- Cylinder of the single-acting ram that lifts a pallet truck's forks; oil below the piston, air above it.
- Heights count from the shoulder of the foot, which is welded on. The foot is 55 mm across, with a 44.9 mm spigot rising 4 mm inside.
- The piston's seal runs in a 45 mm bore, from 10–16 mm when lowered to 130–136 mm when raised. The piston's top then stands at 149 mm.
- A gland closes the top at 177 mm: M50 × 1.5, 15 mm deep, then a 44.95 mm nose down to 150 mm.
- Relief pressure 14 MPa; about 22.2 kN on the gland if the piston ever reaches it.
- Within 36 mm of the axis the space is free.
- Air above the piston must be able to escape.
- 300 a year.

Cold-drawn S355 cylinder tube, 55 by 45 mm, already has nearly the right bore and welds well to the foot. It is cut to 177 mm, turned for the gland, drilled for the vent and honed.

The 5 mm wall sees 14 × (27.5² + 22.5²) / (27.5² − 22.5²) = 71 MPa at relief pressure. The gland's thread leaves only 2.5 mm, but no oil pressure reaches it. If the piston hits the gland, 22,200 / 412 mm² gives 54 MPa there.

Below the thread, 3 mm at about its core diameter leave room for the thread to run out. A cone then narrows to the bore and leads the piston seal in without cutting it.

The 3 mm vent sits at 148 mm, just under the gland's nose. The raised seal stops at 136 mm, so in service it never crosses the hole's edge.

The part in CadQuery (millimetres):

```python
"""Ram barrel. z = 0 is the underside of the foot, 30 mm below its shoulder."""

import cadquery as cq

BARREL_D = 55
BARREL_BORE = 45
BARREL_Z = 30
BARREL_H = 207
VENT_D = 3
GLAND_THREAD = 50
GLAND_IN = 15
GLAND_NOSE = 12

r, bore, thread, neck = BARREL_D / 2, BARREL_BORE / 2, GLAND_THREAD / 2, BARREL_H - GLAND_IN
barrel = (
    cq.Workplane("XZ")
    .polyline([
        (bore, BARREL_Z),
        (r, BARREL_Z),
        (r, BARREL_H),
        (thread, BARREL_H),
        (thread, neck),
        (thread - 0.75, neck),
        (thread - 0.75, neck - 3),
        (bore, neck - 6),
    ])
    .close()
    .revolve(360, (0, 0, 0), (0, 1, 0))
)
vent = cq.Workplane("XZ", origin=(0, r, neck - GLAND_NOSE - 2)).circle(VENT_D / 2).extrude(8)

result = barrel.cut(vent)
```
